A ball-shaped camera turns on one narrow ball bearing above a fixed deck. Your part limits how far a bump can rock it, and must not brake it in normal running.

Heights are from the deck's top face, radii from the pan axis. A rib on the deck, 21.4 mm in outer radius and 1 mm high, is there to locate the part. Above it turns the chassis's flat ring face, from 22.0 to 23.6 mm radius, at 2.6 mm height. From 2.0 mm height upward, the turning shell leaves a 24 mm radius free. At 40.2 mm radius a seam of 0.7 mm between ball and base must not close first.

Deck, chassis and your part may each stray 0.1 mm in height. A sideways bump of 20 N at the ball's top, 76 mm above the bearing, puts up to 66 N on one side. The contact is greased. Indoor use; 50,000 pieces a year.

Three heights that stray 0.1 mm each can close or widen a gap by 0.3 mm. A single height of ring would need a gap of 0.35 mm so as never to drag, and that gap could reach 0.65 mm. The ball would then rock 0.65 / 23.2, or 1.6°, before it touches; the seam closes at 0.7 / 40.2, or 1.0°, so 0.40 mm is the most that protects it. I therefore make the ring in five heights, 2.2 to 2.6 mm in steps of 0.1 mm, each held to 0.05 mm and moulded in its own colour. The program builds the middle one, 2.4 mm high, which suits a deck and chassis of nominal height; THRUST_SIZE sets the others. Gauge each deck and chassis from their bearing seats, and fit the ring that comes nearest to 0.2 mm below the chassis's face: that leaves 0.1 to 0.3 mm, so the ring never drags and is touched by 0.3 / 23.2, or 0.7°, before the seam.

Acetal slides well on the chassis and moulds accurately. The ring runs from 21.5 to 23.5 mm radius, 0.1 mm clear of the rib and 0.5 mm clear of the shell. It needs no fixing, because the rib is 1 mm high and the gap above the ring is far smaller, so it cannot climb off.

The flat faces overlap by 1.2 mm. If only 10 mm of arc bears, 66 N gives 66 / 12 = 5.5 MPa, which is low for acetal. Chamfers of 0.3 mm keep the running edges from scraping.

CAD program (build123d, mm):

```python
"""Thrust ring. The bearing alone carries the ball. Only when a hand rocks it does the chassis's pilot ring come down on this one, before the seam closes."""

from collections import namedtuple
from build123d import *

PAN_GAP = 0.7
LEAD_IN = 0.3
BASE_TOP = 10.8
DECK_TOP = 9.5
THRUST_R = (21.5, 23.5)
THRUST_GAP = 0.2  # the ring is chosen by gauge, which leaves 0.1 to 0.3
THRUST_SIZE, THRUST_STEP = 0, 0.1  # sizes -2 to 2 are 2.2 to 2.6 high; 0 suits nominal heights
BODY_Z = BASE_TOP + PAN_GAP
BODY_FLOOR = 1.6
PLATE_Z = BODY_Z + BODY_FLOOR
SPIGOT_H = 1
ARC = "arc"
Via = namedtuple("Via", "a b")


def outline(*corners, on=Plane.XZ, centre=(0, 0)):
    """A closed sketch. ARC between two corners is an arc about the centre; a Via is a point that an arc passes."""
    edges, start, way = [], corners[0], None
    for corner in (*corners[1:], corners[0]):
        if corner == ARC:
            way = ARC
        elif isinstance(corner, Via):
            way = tuple(corner)
        else:
            if way == ARC:
                a, b = Vector(start) - Vector(centre), Vector(corner) - Vector(centre)
                way = Vector(centre) + (a + b).normalized() * a.length
            edges.append(Edge.make_line(start, corner) if way is None else Edge.make_three_point_arc(start, way, corner))
            start, way = corner, None
    with BuildSketch(on) as sketch:
        make_face(edges)
    return sketch.sketch


(inner, outer), height = THRUST_R, PLATE_Z - SPIGOT_H - THRUST_GAP - DECK_TOP + THRUST_SIZE * THRUST_STEP
with BuildPart() as ring:
    revolve(outline((inner + LEAD_IN, 0), (outer, 0), (outer, height - LEAD_IN), (outer - LEAD_IN, height), (inner + LEAD_IN, height), (inner, height - LEAD_IN), (inner, LEAD_IN)), Axis.Z)

result = ring.part
```
